Lower housing of a tabletop ball launcher. It carries the feeder and guides 40 mm balls to a column in front. Datum: rotor axis (x right, y rear) at table level, in mm.

- Rotor: 132 across, underside at 60.5. It pushes balls round and out to the front.
- Column: its ball duct is 43 clear, axis at z 62, starting at y -101. A hook 24 wide and 3.5 thick, with its top at 19.5 and a 5 drop, holds its foot to the front wall.
- Deck on top: D-shaped, 172 wide, seam at 49, screw bosses down to 41 at (±72, -59) and (±55, 55).
- Feed motor below: 25 high, M3 threads at x -8 and 25, y ±9; 0.75 N m at most.
- Ball deflector: screws at (24.1, -51) and (11.8, -31.5).
- Circuit board: holes at (-66.5, -83) and (-29.5, -83), underside at 46.5; its plug enters from the front.
- Cord grip: 9 mm groove, rear centre, z 31.
- Bottom cover: lies inside the walls, underside at 1.5. Its tongue closes the cord grip's slot from below. Four towers, 10 across at the foot and 9.4 at the top, with the top edge rounded by 1.5, reach up to z 38 under the deck's bosses, and the deck's screws come up through them.
- Indoors; 20,000 a year.

One piece has to hold motor, track and column in line, so I make it a single ABS moulding with 3 mm walls, parted at the deck's seam.

The floor's top is at 41 mm. A 40 mm ball on it has its centre at 61, 1 mm under the duct's axis. The track is 138 mm across at the floor and its wall rises to 82 mm, past the rotor. The way out is 43 mm wide.

The motor hangs under the floor on four screws. At 0.75 N m each takes about 10 N (0.75 / (4 x 0.0188 m)). Three ribs, 10 mm deep, stiffen the floor on both sides of the motor.

The board lies on two bosses over a window, through which its connectors hang. The cord grip's slot opens downward and the plug's notch upward, so neither needs a slide. Only the hook's window in the front wall does. A lip 1.8 mm high locates the deck.

CAD program (build123d, mm):

```python
"""Base."""

import math
from build123d import *

DRAFT, SHUT_OFF = 0.6, 3  # degrees: on all walls along a mould's pull, and in notches where its halves shut on each other
WALL = 3  # walls and floor
PLAY = 0.15  # a side, between mouldings that locate each other
COVE = WALL / 2
RIB_COVE = 0.8
TAP_PILOT = 2.3
BOSS_D = 6.6
FOOT_H = 1.5
BASE_R, BASE_CORNER, FRONT_Y = 86, 20, -101
SEAM_Z, LIP_H = 49, 2
TRACK_Z, TRACK_R, TRACK_TOP = 41, 69, 82.2  # floor, radius and rim of the ball track
UNDER_Z = TRACK_Z - WALL
EXIT_HALF = 21.5  # half the width of the way out
TURN_AT, TURN_R, TURN = (-25.7, -69), 47, (0, 60)  # the deflector's curve, which leads a ball out of the track and past the exit's corner
DECK_SCREWS = [(-72, -59), (72, -59), (-55, 55), (55, 55)]
DEFLECTOR_SCREWS = [(24.1, -51), (11.8, -31.5)]
STIFFENER = 1.8
FLOOR_RIBS = (-45, -22, 22)  # under the floor and on the bottom cover
GUARD_Z = 31
GUARD_HOLE = 9
PLUG_X = -48
PLUG_Z = 41.5
PLUG_W = 12.6
PLUG_H = 13.4
LATCH_W, LATCH_OUT = 3.6, 9.8  # the plug's thumb latch lies underneath
FEED_SCREWS = [(x, y) for x in (-8, 25) for y in (-9, 9)]
JUNCTION_AT = (PLUG_X, -83)
JUNCTION_Z = 46.5
JUNCTION_HOLES = [(-18.5, 0), (18.5, 0)]
HOOK_HALF, HOOK_Z, HOOK_T, HOOK_DROP = 12, 16, 3.5, 5  # holds the column's foot to the base
ALONG_Y = Plane((0, 0, 0), x_dir=(1, 0, 0), z_dir=(0, -1, 0))  # x across, y up, z forward


def prism(outline, start, end, plane=Plane.XY, draft=DRAFT):
    """The outline, true to size at start, drawn along the plane's normal to end; it narrows by the draft."""
    solid = Solid.extrude_taper(outline.face(), (0, 0, abs(end - start)), draft) if draft else Solid.extrude(outline.face(), (0, 0, abs(end - start)))
    return (solid.mirror(Plane.XY) if end < start else solid).transform_shape(plane.offset(start).reverse_transform)


def post(d, start, end, plane=Plane.XY, draft=DRAFT):
    """A round boss or hole, d across at start; it narrows toward end by the draft."""
    foot = Plane(plane.offset(start).origin, plane.x_dir, plane.z_dir * math.copysign(1, end - start))
    length = abs(end - start)
    return Solid.make_cone(d / 2, d / 2 - length * math.tan(math.radians(draft)), length, foot) if draft else Solid.make_cylinder(d / 2, length, foot)


def edges_at(shape, level, plane=Plane.XY):
    """The edges that lie in the plane at this level."""
    return shape.edges().filter_by(lambda edge: all(abs(plane.to_local_coords(edge @ t).Z - level) < 1e-4 for t in (0, 0.4, 1)))


def pocket(outline, start, end, cove, plane=Plane.XY, draft=DRAFT):
    """A prism with a rounded end, which leaves a cove round the floor that it cuts."""
    solid = prism(outline, start, end, plane, draft)
    return solid.fillet(cove, edges_at(solid, end, plane))


def rooted(solid, level, cove, plane=Plane.XY):
    """A wall, rib or boss that stands on the plane at this level, with a cove round its root."""
    up = math.copysign(1, plane.to_local_coords(solid.center()).Z - level)
    floor = prism(oblong(-500, 500, -500, 500), level, level - up * WALL, plane, 0)
    both = solid.fuse(floor)
    return both.fillet(cove, edges_at(both, level, plane).filter_by(lambda edge: edge.length < 1000)).cut(floor)


def oblong(x0, x1, y0, y1, corner=0):
    with BuildSketch() as outline:
        with Locations(((x0 + x1) / 2, (y0 + y1) / 2)):
            Rectangle(abs(x1 - x0), abs(y1 - y0))
        if corner:
            fillet(outline.vertices(), corner)
    return outline.sketch


def u_slot(d, length, flare=0):
    """A slot that is round at the origin and opens toward +y."""
    mouth = d / 2 + length * math.tan(math.radians(flare))
    with BuildSketch() as slot:
        Circle(d / 2)
        Polygon((-d / 2, 0), (d / 2, 0), (mouth, length), (-mouth, length), align=None)
    return slot.sketch


def polar(radius, angle):
    return radius * math.cos(math.radians(angle)), radius * math.sin(math.radians(angle))


def base_plan(less=0):
    with BuildSketch() as plan:
        Circle(BASE_R - less)
        Rectangle(2 * (BASE_R - less), -FRONT_Y - less, align=(Align.CENTER, Align.MAX))
        fillet(plan.vertices().group_by(Axis.Y)[0], BASE_CORNER - less)
    return plan.sketch


def track_plan(more, end_y, corners):
    """The ball track with its way out, whose left and right corners are rounded."""
    with BuildSketch() as plan:
        Circle(TRACK_R + more)
        Rectangle(2 * (EXIT_HALF + more), -end_y, align=(Align.CENTER, Align.MAX))
        for side, radius in zip((-1, 1), corners):
            fillet(plan.vertices().sort_by_distance((side * EXIT_HALF, -TRACK_R))[0], radius)
    return plan.sketch


def turn_plan(inner, outer, start, end):
    """A sector about the turn that leads a ball out."""
    with BuildSketch() as plan:
        with Locations(TURN_AT):
            Circle(outer)
            Circle(inner, mode=Mode.SUBTRACT)
            Polygon((0, 0), polar(2 * outer, start), polar(2 * outer, end), align=None, mode=Mode.INTERSECT)
    return plan.sketch


def track_hollow():
    """The deflector runs into the exit's right corner, where the floor's cove is left out for its toe."""
    plan = track_plan(0.45, FRONT_Y - 5, (3, 0.6))
    with BuildPart() as hollow:
        add(prism(plan, TRACK_TOP, TRACK_Z))
        add(prism(turn_plan(TURN_R - 0.3, TURN_R + WALL + 0.3, *TURN), TRACK_Z + 2 * COVE, TRACK_Z, draft=SHUT_OFF), mode=Mode.INTERSECT)
        add(pocket(plan, TRACK_TOP, TRACK_Z, COVE))
    return hollow.part


def plug_notch():
    """Room for the plug and, under it, for its latch."""
    return [prism(oblong(PLUG_X - half, PLUG_X + half, FRONT_Y - 2, FRONT_Y + 5.8), SEAM_Z + LIP_H, PLUG_Z - out, draft=SHUT_OFF)
            for half, out in ((PLUG_W / 2 + 1.1, PLUG_H / 2 + 0.3), (LATCH_W / 2 + 2, LATCH_OUT + 0.7))]


def track_mouth():
    return prism(oblong(-EXIT_HALF - 0.6, EXIT_HALF + 0.6, FRONT_Y - 5.5, FRONT_Y + WALL + 1), SEAM_Z + LIP_H, TRACK_Z, draft=SHUT_OFF)


BASE_ENTRY = Plane((0, 0, GUARD_Z), x_dir=(1, 0, 0), z_dir=(0, 1, 0))  # y down, z to the rear


def hook_window(reach):
    outline = oblong(-HOOK_HALF - 0.3, HOOK_HALF + 0.3, HOOK_Z - 0.3, HOOK_Z + HOOK_T + HOOK_DROP + 1, 0.5)
    return prism(outline, -FRONT_Y - WALL - 1, reach, ALONG_Y, 0)


def cross_ribs(reach, start, end):
    halves = [math.sqrt(reach ** 2 - max(y, 0) ** 2) for y in FLOOR_RIBS]
    return [prism(oblong(-half, half, y - STIFFENER / 2, y + STIFFENER / 2), start, end) for y, half in zip(FLOOR_RIBS, halves)]


board_bosses = [(JUNCTION_AT[0] + x, JUNCTION_AT[1] + y) for x, y in JUNCTION_HOLES]
with BuildPart() as base:
    add(prism(base_plan(), SEAM_Z, FOOT_H))
    add(prism(base_plan(WALL / 2 + PLAY), SEAM_Z, SEAM_Z + LIP_H - 0.2))  # lip that locates the deck
    add(pocket(base_plan(WALL), SEAM_Z + LIP_H, TRACK_Z, COVE), mode=Mode.SUBTRACT)
    add(pocket(base_plan(WALL), FOOT_H, UNDER_Z, COVE), mode=Mode.SUBTRACT)
    # Ball track
    add(rooted(prism(track_plan(WALL + 0.2, FRONT_Y + 5, (2, 2)), TRACK_Z, TRACK_TOP), TRACK_Z, COVE))
    add([track_hollow(), track_mouth()], mode=Mode.SUBTRACT)
    # Holes for the feed motor, the deck and the deflector
    add(post(11, UNDER_Z, TRACK_Z, draft=0), mode=Mode.SUBTRACT)
    with Locations(*FEED_SCREWS, *DECK_SCREWS, *DEFLECTOR_SCREWS):
        add(post(3.4, UNDER_Z, TRACK_Z, draft=0), mode=Mode.SUBTRACT)
    # Junction board: its bosses, a window for its socket and headers, and a notch for the plug
    with Locations(*board_bosses):
        add(rooted(post(BOSS_D, TRACK_Z, JUNCTION_Z), TRACK_Z, RIB_COVE))
        add(post(TAP_PILOT, UNDER_Z, JUNCTION_Z, draft=0), mode=Mode.SUBTRACT)
    add(prism(oblong(PLUG_X - 14.5, PLUG_X + 14.5, FRONT_Y + 3.8, FRONT_Y + 29, 1), UNDER_Z - COVE, TRACK_Z + COVE, draft=0), mode=Mode.SUBTRACT)
    add(plug_notch(), mode=Mode.SUBTRACT)
    add(prism(u_slot(GUARD_HOLE, GUARD_Z, DRAFT), BASE_R - 5, BASE_R + 1, BASE_ENTRY, 0), mode=Mode.SUBTRACT)  # the cord guard slides in from below
    add(hook_window(-FRONT_Y + 1), mode=Mode.SUBTRACT)
    add([rooted(rib, UNDER_Z, RIB_COVE) for rib in cross_ribs(BASE_R - 2, UNDER_Z, UNDER_Z - 10)])

result = base.part
```
